We need the thumb control that switches a drill between drilling and percussion. It moves a steel selector plate 7 mm sideways against a detent of about 8 N.

Zero is the plate's mid-thickness along the drill and the floor of a flat saddle on top of the housing. The saddle runs from 3.7 mm ahead to 14.7 mm behind. Its slot is centred on the plate, 4.4 mm along the drill and 14.6 mm across, through a wall 2.8 mm thick. The slot's ends must stop the travel, and the slot must stay covered in both positions to keep dust out.

The plate is 1.5 mm thick. Its head lies 3.1 mm below the saddle's floor. From it a tongue 5 mm wide rises through the slot, then flares from 5 to 7.2 mm between 0.5 and 3.3 mm above the floor.

Users wear gloves. Yearly need: 100,000.

I mould the slider in PA6-GF30 round the plate's tongue. The flare locks the two together without a screw or clip, and there is no play between thumb and plate.

The stem is 7.6 mm across in the 14.6 mm slot, which gives the 7 mm of travel and stops it at both ends. Along the drill it is 4 mm, with 0.2 mm free on each side and 1.25 mm of plastic over each face of the plate.

The cap is 22 mm across. Shifted 3.5 mm from the middle it still reaches 7.5 mm on the trailing side, just past the slot's end at 7.3. It is 17 mm long and set 5.45 mm behind the plate, which centres it in the saddle, and its underside floats 0.1 to 0.25 mm above the floor. The crown is 6 mm high, with a ribbed dish on each flank so that a gloved thumb can push either way. The ribs are struck from 5.45 mm behind the plate, as the dishes are, so they cross the middle of each dish. Struck from 10.9 mm, they would leave its front half smooth.

CAD program (CadQuery, mm):

```python
"""Mode slider. A thumb cap on the saddle and a stem in the slot, moulded round the mode plate's tongue; x = 0 is the plate's middle and z = 0 the saddle."""

import math

import cadquery as cq

DRAFT = 0.6
TAIL_BOSS_X = 47
MODE_TRAVEL = 7
SLIDER_X = 53.2
SADDLE_Z = 22
CAP, STEM = (17, 22, 6), (4, 7.6)  # along x, across, high
DISH_R, DISH_AT, DISH_RIBS_R, DISH_RIB = 14, (11.5, 15.4), (6, 8.2), (0.9, 0.5)
MODE_PLATE_T, MODE_PLATE_W, MODE_PLATE_Z, MODE_LEG, MODE_CORNER = 1.5, 14.4, (7.3, 18.9), (7, -3.5), 0.75  # leg: wide, down to
MODE_SHOULDERS_W, MODE_SHOULDERS_Z = 24, 14.5  # wider than the slot and the travel together, so that both stay under the shelf
TONGUE = [(2.5, 22.5), (3.6, 25.3)]  # a dovetail that the slider is moulded round: half width, z
MODE_X = TAIL_BOSS_X + MODE_PLATE_T / 2
BALL_Z = 11
DETENT_HOLE = 2.8


def mode_plate_outline():
    """Corners (y, z), with z from the spindle's axis, 22 mm below the saddle: a head whose shoulders run under the housing's shelf, the tongue on it, and a leg that stands behind the thrust ball or clear of it."""
    side, (low, top), (leg, foot) = MODE_PLATE_W / 2, MODE_PLATE_Z, MODE_LEG
    half = [(side, MODE_SHOULDERS_Z), (MODE_SHOULDERS_W / 2, MODE_SHOULDERS_Z), (MODE_SHOULDERS_W / 2, top), (TONGUE[0][0], top), *TONGUE]
    return [(-side, low), (side - leg, low), (side - leg, foot), (side, foot), *half, *((-y, z) for y, z in half[::-1])]


def make_mode_plate():
    """Built as the slider is; the detent's ball clicks into one of the two holes."""
    corners = mode_plate_outline()
    outline = (
        cq.Sketch()
        .polygon([*corners, corners[0]])
        .vertices()
        .fillet(MODE_CORNER)
        .reset()
        .push([(way * MODE_TRAVEL / 2, BALL_Z) for way in (-1, 1)])
        .circle(DETENT_HOLE / 2, mode="s")
        .reset()
    )
    return cq.Workplane("YZ", origin=(-MODE_PLATE_T / 2, 0, -SADDLE_Z)).placeSketch(outline).extrude(MODE_PLATE_T)


def dish_ribs(x):
    """Arched ribs with round ends, struck from (x, 0), as high as the cap."""
    ribs = cq.Workplane("XY", origin=(x, 0, 0))
    w = DISH_RIB[0] / 2

    def at(r, angle, along=0):
        a = math.radians(angle)
        return (r * math.cos(a) - along * math.sin(a), r * math.sin(a) + along * math.cos(a))

    for r in DISH_RIBS_R:
        for start in (60, 240):
            mid, end = start + 30, start + 60
            ribs = (
                ribs.moveTo(*at(r + w, start))
                .threePointArc(at(r + w, mid), at(r + w, end))
                .threePointArc(at(r, end, w), at(r - w, end))
                .threePointArc(at(r - w, mid), at(r - w, start))
                .threePointArc(at(r, start, -w), at(r + w, start))
                .close()
            )
    return ribs.extrude(CAP[2])


middle, half = SLIDER_X - MODE_X, CAP[1] / 2
slider = cq.Workplane("XY")
for way in (-1, 1):
    slider = slider.union(
        cq.Workplane("YZ")
        .moveTo(-half, 1.5)
        .threePointArc((0, CAP[2]), (half, 1.5))
        .lineTo(half, 0.1)
        .lineTo(-half, 0.1)
        .close()
        .extrude(middle + way * CAP[0] / 2, taper=DRAFT)
    )

# a ribbed dish for the thumb on each flank
ribs = dish_ribs(middle)
for way in (-1, 1):
    centre = (middle, way * DISH_AT[0], DISH_AT[1])
    slider = slider.cut(cq.Workplane("XY", origin=centre).sphere(DISH_R).cut(ribs))
    slider = slider.cut(cq.Workplane("XY", origin=centre).sphere(DISH_R - DISH_RIB[1]))

stem_z = MODE_PLATE_Z[1] - SADDLE_Z
stem = cq.Workplane("XY", origin=(0, 0, stem_z)).box(STEM[0], STEM[1], 0.5 - stem_z, centered=(True, True, False))
slider = slider.union(stem).cut(make_mode_plate())

result = slider
```
